- Carries the pop-up head of a toy robot: held down by a latch, lifted 9 mm by a spring when that is pushed, and reset by pressing the head.
- Heights are above the floor with the head down; the rest is measured from the stem's upright axis (mm).
- Torso: 8.7 square hole at height 101; guides 4.35 in front and behind; side webs 6.0 out. A rib at 91.3 can stop the lift, outside 4.35 on each side.
- Latch: plate from 82.3 to 84.5. Its window is 8.8 wide from the axis rearward and 12 wide ahead of it; the step between the two widths is bevelled 0.7 on top. It slides rearward by up to 2.5 and must release at 1.7.
- Spring: 5.8 outside, seated at 71.9, 14.5 long when latched, 1.2 N. Fence round it up to 74.6.
- Head: two halves that close round the stem; floor from 102.3 to 104.1 with a 6.5 square hole.
- Load: 70 N upward on the head, latched or raised.
- Yearly need: 200,000.

The 70 N pull settles the shape. It enters at the head's floor and leaves at the latch or the stop rib.

I use a square tube of acetal, 8.4 mm wide, because it slides well and cannot turn in its guides. A groove with a 6.4 mm core takes the head's floor; about 25 mm² remain there, or 2.8 MPa.

Two hooks stand 1.6 mm out at the sides, within 1 mm of the spring's line, so the pull hardly tips the stem. Each lies 1.7 mm under the latch, which sets the release travel. Its root has 3.65 mm², so 35 N gives 9.6 MPa in shear. Below, the hooks slope, and on the way down they push the latch aside. The same hooks meet the rib when raised, and the head stays captive.

The spring sits inside, against a step at 86.4 mm. The foot is tapered, because it rises just above the latch and must find the window again.

The mould parts along the stem, with a slide for the bore.

The part in build123d (millimetres):

```python
"""Neck stem. A square tube over the head spring, with a tapered foot, a groove for the head, and a hook on each side in line with the spring.

Y is the height above the floor, also for the sizes named _Z; X runs across and Z rearward from the stem's axis.
"""

from math import radians, tan
from build123d import *

DRAFT = 1
LATCH_Z = 82.3
STEM = 8.4
STEM_FROM = 76
NECK = 6.4
HOOK, HOOK_BITE, HOOK_HEIGHT = 1.6, 1.7, 3.3  # how far each hook stands out sideways, and lies under the latch along its travel
HEAD_SPRING = dict(wire=0.35, outer=5.8, active_coils=8, free_length=25, fitted_length=14.5)  # 1.2 N when latched
SPRING_SEAT_Z = 71.9
JAW_Z = 102.3
HEAD_FLOOR = 1.8


def both(points):
    """The whole of an outline that is symmetric about X = 0, from its right half, bottom to top."""
    return points + [(-p[0], *p[1:]) for p in reversed(points) if p[0]]


def inset(points, by):
    """An outline moved inward, with mitred corners; a third number is a corner's radius."""
    ring = [Vector(p[0], p[1]) for p in points]
    way = 1 if sum(a.cross(b).Z for a, b in zip(ring, ring[1:] + ring[:1])) > 0 else -1
    moved = []
    for k, point in enumerate(ring):
        a, b = (point - ring[k - 1]).normalized(), (ring[(k + 1) % len(ring)] - point).normalized()
        mitre = point + Vector(-a.Y - b.Y, a.X + b.X) * (way * by / (1 + a.dot(b)))
        radius = [r - by * (1 if a.cross(b).Z * way > 0 else -1) for r in points[k][2:]]
        moved.append((mitre.X, mitre.Y, *[r for r in radius if r > 0.2]))
    return moved


def facets(*levels):
    """A flat-sided loft through (Z, outline) levels with the same number of corners."""
    rings = [[Vector(p[0], p[1], z) for p in points] for z, points in sorted(levels, key=lambda level: level[0])]
    if sum(a.cross(b).Z for a, b in zip(rings[0], rings[0][1:] + rings[0][:1])) < 0:
        rings = [ring[::-1] for ring in rings]
    sides = [rings[0][::-1], rings[-1]]
    for low, high in zip(rings, rings[1:]):
        for k in range(len(low)):
            a, b, c, d = low[k - 1], low[k], high[k], high[k - 1]
            twist = (b - a).cross(c - a).normalized().dot(d - a)
            sides += [[a, b, c, d]] if abs(twist) < 1e-7 else [[a, b, c], [a, c, d]] if twist < 0 else [[a, b, d], [b, c, d]]
    return Solid(Shell([Face(Wire.make_polygon(side)) for side in sides])).fix().clean()


def pad(points, z0, z1, lean=DRAFT, edge=0):
    """An outline extruded from z0 to z1, narrowing by its draft, with its corners and its far edge rounded."""
    solid = facets((z0, points), (z1, inset(points, abs(z1 - z0) * tan(radians(lean)))))
    for x, y, radius in (p for p in points if len(p) > 2):
        upright = [e for e in solid.edges() if abs(e.start_point().Z - e.end_point().Z) > 0.9 * abs(z1 - z0)]
        solid = solid.fillet(radius, [min(upright, key=lambda e: e.distance_to((x, y, z0)))])
    return solid.fillet(edge, solid.edges().group_by(Axis.Z)[-1 if z1 > z0 else 0]) if edge else solid


def prism(points, x0, x1):
    """A side view in (Z, Y), drawn across from x0 to x1."""
    return Solid.extrude(Face(Wire.make_polygon([(x0, y, z) for z, y in points])), (x1 - x0, 0, 0))


def pair(*solids):
    """Features and their mirror images on the other side."""
    return [*solids, *(solid.mirror(Plane.YZ) for solid in solids)]


def stem_bore(beyond=0):
    """The spring's pocket, stepped to seat it; beyond: how far the bore is carried on below the stem."""
    seat, radius, top = SPRING_SEAT_Z + HEAD_SPRING["fitted_length"], HEAD_SPRING["outer"] / 2 + 0.15, JAW_Z + 1.5
    profile = [(0, STEM_FROM - beyond), (radius + 0.1 + beyond / 75, STEM_FROM - beyond), (radius, seat), (2.4, seat), (2.2, top), (0, top)]
    return Solid.revolve(Face(Wire.make_polygon(profile)), 360, Axis.Y)


half, groove, lead = STEM / 2, (JAW_Z - 0.15, JAW_Z + HEAD_FLOOR + 0.15), 0.2
foot = [(half - lead, STEM_FROM), (half, STEM_FROM + 1), (half, groove[0])]
cap = [(half, groove[1]), (half, groove[1] + 1.4)]
hook = [(0, LATCH_Z - HOOK_HEIGHT), (0.25, LATCH_Z - HOOK_HEIGHT), (HOOK_BITE, LATCH_Z - 0.6), (HOOK_BITE, LATCH_Z), (0, LATCH_Z)]
with BuildPart() as stem:
    add(pad(both([*foot, (NECK / 2, groove[0]), (NECK / 2, groove[1]), *cap]), 0, NECK / 2))
    add([facets((0, points), (NECK / 2, inset(points, NECK / 2 * tan(radians(DRAFT)))),
                (half, [(x * 0.75, y) for x, y in inset(points, 0.08)])) for points in (both(foot), both(cap))])
    add(prism([(half - 0.25, STEM_FROM - 0.1), (half + 0.05, STEM_FROM + 1), (half + 0.05, STEM_FROM - 0.1)], -half, half), mode=Mode.SUBTRACT)
    mirror(about=Plane.XY)
    add(pair(prism(hook, half - 0.2, half + HOOK)))
    add(stem_bore(), mode=Mode.SUBTRACT)

result = stem.part
```
